Holds a small gearmotor down on a robot's circuit board, and keeps fingers and hair off its open gears.

- Datum: board top z = 0; x runs outboard from the line of two 2.2 mm board holes at y = ±9.1.
- Gearmotor: lies on the board along x, 12 wide, 10 high. Gearbox from x = 3.7 to 12.7, rectangular in section and open between its plates, the inner one from x = 3.7 to 4.5; behind it the motor, round with flats, to x = −11.3. Shaft at z = 5, with a 3.9 collar, 0.6 long, on the front face.
- Board: ends at x = 6.7, except for a tongue within y = ±7.8 that runs to 14.7.
- Wheel: its boss starts at x = 14.6; its teeth turn at radius 11.2 about the shaft.
- Above: a battery holder at z = 12.
- Load: 17 N upward on the shaft at x = 18.2; 49 N mm at stall.
- The motor's height varies slightly and it must not rattle.
- 10,000 a year, indoor use.

The upward load would tip the bracket about its back edge, 4.3 behind the fixings: 17 × 22.5 / 4.3 = 89 N on the two, or 45 N each. M2 screws from below carry that easily, into nuts that drop into hexagonal pockets with 1.5 mm of plastic beneath them.

The piece is an ABS moulding, parted at the feet, with 0.6 to 1 degree of draft. A hood with 1.3 mm walls, thinned to 0.9 beside the nuts and 1.15 at the front, covers the whole gearbox. It is 14.9 wide, to stay on the tongue, and its top at 11.45 clears the holder by 0.55.

The gearbox sits in a rectangular pocket with 0.15 of play on each side at the board, which the draft narrows to 0.05 at the gearbox's top. The pocket's front lip and the rounder opening behind it stop the motor both ways.

A roof that touched the motor all over would bend or leave it loose as heights vary. It stands 0.15 clear instead, and four short, sharp ribs crush by 0.15 to clamp it. The hood's strength under the full load is to be tested.

The part in build123d (millimetres):

```python
"""Motor bracket. Stands on the board; x runs outward from its two screws."""

import math
from build123d import *

SIDES = 1, -1  # toward +y, toward -y
DRAFT = 1
FINE_DRAFT = 0.6
M2_CLEAR = 2.2
LEAD_IN = 0.3
MOTOR_X = 38.5
MOTOR_W, MOTOR_H = 12, 10
GEARBOX_L = 9
COLLAR_D = 3.9
BRACKET_X = 25.8  # its screws, from the robot's centre line, as MOTOR_X is to the gearbox's front face
BRACKET_SCREW_Y = 9.1
BRACKET_WALL = 1.3
BRACKET_LIP = 1.3  # in front of the gearbox
BRACKET_PLAY = 0.15
NUT_PLAY = 0.1
ROOF_Z = MOTOR_H + BRACKET_PLAY  # the roof itself never bears on the motor
ROOF_CRUSH = 0.15  # off the tips of four sharp ribs, at 9 N each
ROOF_RIBS = (-3.6, 3, 0.8), (3.5, 5.2, 1.5)  # a pair on the can, and one across the gearbox's inner plate: start, y, length
EAR_W, EAR_H, EAR_BLEND = 8.6, 3.8, 2.5
EAR_FLOOR = 1.5  # under the nut
HOOD_L = EAR_W / 2 + MOTOR_X - BRACKET_X + BRACKET_LIP
M2_AF = 4

face, back = MOTOR_X - BRACKET_X, -EAR_W / 2
inner, outer, high = MOTOR_W / 2 + BRACKET_PLAY, MOTOR_W / 2 + BRACKET_PLAY + BRACKET_WALL, ROOF_Z + BRACKET_WALL
lean = math.tan(math.radians(FINE_DRAFT))
with BuildPart() as bracket:
    with BuildSketch():  # ears
        SlotCenterToCenter(2 * BRACKET_SCREW_Y, EAR_W, rotation=90)
    extrude(amount=EAR_H + EAR_BLEND, taper=DRAFT)
    with BuildSketch(Plane.YZ):
        with Locations(*[(s * (outer - 0.2 + EAR_W), EAR_H + EAR_W) for s in SIDES]):
            RectangleRounded(2 * EAR_W, 2 * EAR_W, EAR_BLEND)
    extrude(amount=EAR_W, both=True, mode=Mode.SUBTRACT)
    with BuildSketch():  # hood
        with Locations((back, 0)):
            Rectangle(HOOD_L, 2 * outer, align=(Align.MIN, Align.CENTER))
    extrude(amount=high, taper=FINE_DRAFT)
    fillet(bracket.edges().filter_by(Axis.X).group_by(Axis.Z)[-1], BRACKET_WALL)
    with BuildSketch():  # gearbox pocket: its ends stop the motor both ways
        with Locations((face - GEARBOX_L / 2, 0)):
            Rectangle(GEARBOX_L + 2 * BRACKET_PLAY, 2 * inner)
    extrude(amount=ROOF_Z, taper=FINE_DRAFT, mode=Mode.SUBTRACT)
    for r, start, length in ((inner - BRACKET_PLAY / 2, back - 1, face - back), (COLLAR_D / 2 + LEAD_IN, face - 1, 2 + BRACKET_LIP)):  # can and collar
        with BuildSketch(Plane.YZ.offset(start)):
            with Locations((0, MOTOR_H / 2)):
                Circle(r)
                Rectangle(2 * MOTOR_W, 2 * ROOF_Z - MOTOR_H, mode=Mode.INTERSECT)
            Trapezoid(2 * r + lean * MOTOR_H, MOTOR_H / 2, 90 - FINE_DRAFT, align=(Align.CENTER, Align.MIN))
        extrude(amount=length, mode=Mode.SUBTRACT)
    for start, y, length in ROOF_RIBS:  # crush ribs
        with BuildSketch(Plane.YZ.offset(start)):
            with Locations(*[(s * y, ROOF_Z) for s in SIDES]):
                RegularPolygon(ROOF_Z - MOTOR_H + ROOF_CRUSH, 3, rotation=-90)
        extrude(amount=length)
    with BuildSketch(Plane.XY.offset(EAR_FLOOR)):  # ISO 4032 M2 nuts
        with GridLocations(0, 2 * BRACKET_SCREW_Y, 1, 2):
            RegularPolygon((M2_AF + NUT_PLAY) / 2, 6, major_radius=False)
    extrude(amount=high, taper=-FINE_DRAFT, mode=Mode.SUBTRACT)
    with GridLocations(0, 2 * BRACKET_SCREW_Y, 1, 2):
        Hole(M2_CLEAR / 2)

result = bracket.part
```
